The upper frame of our walker stands on four height-setting legs. This part links the column above to the sleeve below. It stays bolted in use and is reset for each new user.

Column and sleeve are aluminium tubes with 25.4 mm bores. The column's lower end must stand 71.5 to 194 mm above the sleeve's top, in steps of 17.5 mm. M6 bolts pass right through: in the column, from side to side, 69 and 104 mm above its end; in the sleeve, fore and aft, 10 and 45 mm below its top. The rear sleeves have a third bolt at 80 mm. The rear sleeves are open below; the front ones lead into a bend, which leaves the post 280 mm of depth from the sleeve's top.

A user's full weight on the armrests bends the front ones fore and aft by up to 124 N m at the sleeve's top. The exposed length is in plain view, gets wiped, and must slide without scoring.

Volume is 600 a year. One version for all four places, please.

Bending at a bolt hole decides the material. A 25 × 2.5 mm tube has a section modulus of 906 mm³. The fore-and-aft holes cut it where the stress is highest and leave about 590. So 124 N m makes 210 MPa: comfortable for S355, but close for 6061.

Each post is sawn from stock tube to 460 mm and drilled. Nineteen 6.2 mm holes at 17.5 mm pitch run fore and aft and serve every height, including the rear sleeve's third bolt. Two more near the top, 35 mm apart, run from side to side for the column. Because the row is the same everywhere, one version fits all four places.

The post reaches 118 mm into the column. At the highest setting 148 mm is still in the sleeve. At the lowest it reaches 270.5 mm below the sleeve's top, which clears the bend in front by about 10 mm.

Every hole is countersunk to 7.4 mm and the ends are broken by 0.3 mm, so no burr scores the aluminium. Chrome gives a hard surface that wipes clean.

CAD program (build123d, mm):

```python
"""Post. x to the user's left, y backward, z up from the floor; drawn at the setting where the sleeve's top is at 514 and the column's end at 603."""

from build123d import *

CORE_D = 25
HOLE_PITCH = 17.5                           # step of every height, depth and width setting on the frame
EDGE_BREAK = 0.3                            # brushed onto the cut edges of long pieces
SLEEVE_SCREWS = (504, 504 - 2 * HOLE_PITCH)
POST_WALL, POST_LOW, POST_L, POST_HOLES, POST_HOLE_D = 2.5, 261, 460, 19, 6.2
POST_FIRST = SLEEVE_SCREWS[0] - 13 * HOLE_PITCH
POST_HOLE_MOUTH = 7.4                       # a countersink takes the burr off each hole
POST_SCREWS = (672, 707)
UP = (Align.CENTER, Align.CENTER, Align.MIN)
X, Y, Z = Vector(1, 0, 0), Vector(0, 1, 0), Vector(0, 0, 1)


def drill(at, along, d, depth):
    with Locations(Plane(at, z_dir=along)):
        Cylinder(d / 2, depth, align=UP, mode=Mode.SUBTRACT)


def cross_drill(at, along, d, half=30):
    drill(Vector(at) - along * half, along, d, 2 * half)


def cone(at, along, d, depth):
    with Locations(Plane(at, z_dir=along)):
        Cone(d / 2, d / 2 - depth, depth, align=UP, mode=Mode.SUBTRACT)


def straight_tube(d, wall, low, high):
    with Locations((0, 0, low)):
        Cylinder(d / 2, high - low, align=UP)
        Cylinder(d / 2 - wall, high - low, align=UP, mode=Mode.SUBTRACT)


POST_ROW = [*[(POST_FIRST + k * HOLE_PITCH, Y) for k in range(POST_HOLES)], *[(z, X) for z in POST_SCREWS]]

with BuildPart() as post:
    straight_tube(CORE_D, POST_WALL, POST_LOW, POST_LOW + POST_L)
    chamfer(post.edges().filter_by(GeomType.CIRCLE), EDGE_BREAK)
    for z, along in POST_ROW:
        cross_drill((0, 0, z), along, POST_HOLE_D)
        for way in (along, -along):
            cone(Z * z - way * (CORE_D / 2), way, POST_HOLE_MOUTH, 1)

result = post.part
```
